- Needed: 7,000,000 a year.
- This terminal joins a transformer's winding wire to a circuit board and helps to hold the transformer there.
- Measured from the mouth of its hole: the upper end sits in a blind hole in glass-filled PPS, 0.76 mm square and 4.7 mm deep, with a 0.2 mm lead-in. The plastic beside the hole is about 1.1 mm thick.
- The board's top face is 3.5 mm below the mouth. The board is 1.6 mm thick, its hole 1.4 mm in diameter, and at least 1.5 mm must show beneath.
- Wire is wrapped by hand or machine between mouth and board, must not slip, and is then dipped in solder.
- It carries 3 A and must withstand a 20 N pull out of the plastic, in service up to 180 °C.

A 0.8 mm square section is 0.04 mm tight in the hole, can't turn, and passes the 1.4 mm board hole with its 1.13 mm diagonal. Phosphor bronze is stiff enough to press in and wrap on, and loses only about 13 mW at 3 A. Tin makes it solder well.

The length is 4.7 + 3.5 + 3.8 = 12 mm, which leaves 2.2 mm under the board. At both ends two opposite faces taper to 0.5 mm over 0.3 mm, to help the pin find its holes.

Three pairs of barbs, 0.88, 0.92 and 0.96 mm across, enter on ramps and turn square shoulders to the mouth. The smallest goes first, so each one behind bites fresh plastic. Notches 0.06 mm deep at 0.5 mm pitch grip the wrap; 0.54 mm² remains there, or 37 MPa at 20 N.

All these features lie in one outline, so a die stamps them through the 0.8 mm thickness of 1.0 mm wide wire. The holding force needs a pull test after ageing.

The part in FreeCAD (millimetres):

```python
"""Pin. z = 0 is its lower tip; the mouth of its hole is at Z_BLOCK, 7.3 mm above."""

import FreeCAD as App
import Part
from FreeCAD import Vector

PIN_SIDE, PIN_TAIL = 0.8, 3.8  # square; the tail stands below the board's top face
POINT_LONG, POINT_WIDE = 0.3, 0.5
TEETH, TOOTH_PITCH, TOOTH_DEEP = 14, 0.5, 0.06
BARB_HIGHS, BARB_PITCH, BARB_RAMP = (0.04, 0.06, 0.08), 1, 0.5  # each bites deeper than the one ahead of it
HOLE_DEEP = 4.7
FOOT_HIGH = 3.5
Z_BLOCK = PIN_TAIL + FOOT_HIGH
PIN_LONG = Z_BLOCK + HOLE_DEEP


def pin_side():
    """One side of the pin as (z, half width), from the tip to the buried end."""
    half, flank = PIN_SIDE / 2, TOOTH_PITCH / 4
    side = [(0, POINT_WIDE / 2), (POINT_LONG, half)]
    for i in range(1, TEETH + 1):
        z = i * TOOTH_PITCH
        side += [(z - flank, half), (z, half - TOOTH_DEEP), (z + flank, half)]
    # A barb goes in on its ramp, and its square shoulder holds against a pull
    for i in range(len(BARB_HIGHS), 0, -1):
        z = PIN_LONG - i * BARB_PITCH
        side += [(z, half), (z, half + BARB_HIGHS[i - 1]), (z + BARB_RAMP, half)]
    return side + [(PIN_LONG - POINT_LONG, half), (PIN_LONG, POINT_WIDE / 2)]


side = pin_side()
points = [Vector(-PIN_SIDE / 2, y, z) for z, y in side]
points += [Vector(-PIN_SIDE / 2, -y, z) for z, y in reversed(side)]
profile = Part.Face(Part.makePolygon(points + points[:1]))
pin = profile.extrude(Vector(PIN_SIDE, 0, 0))

result = pin
Part.show(result)
```
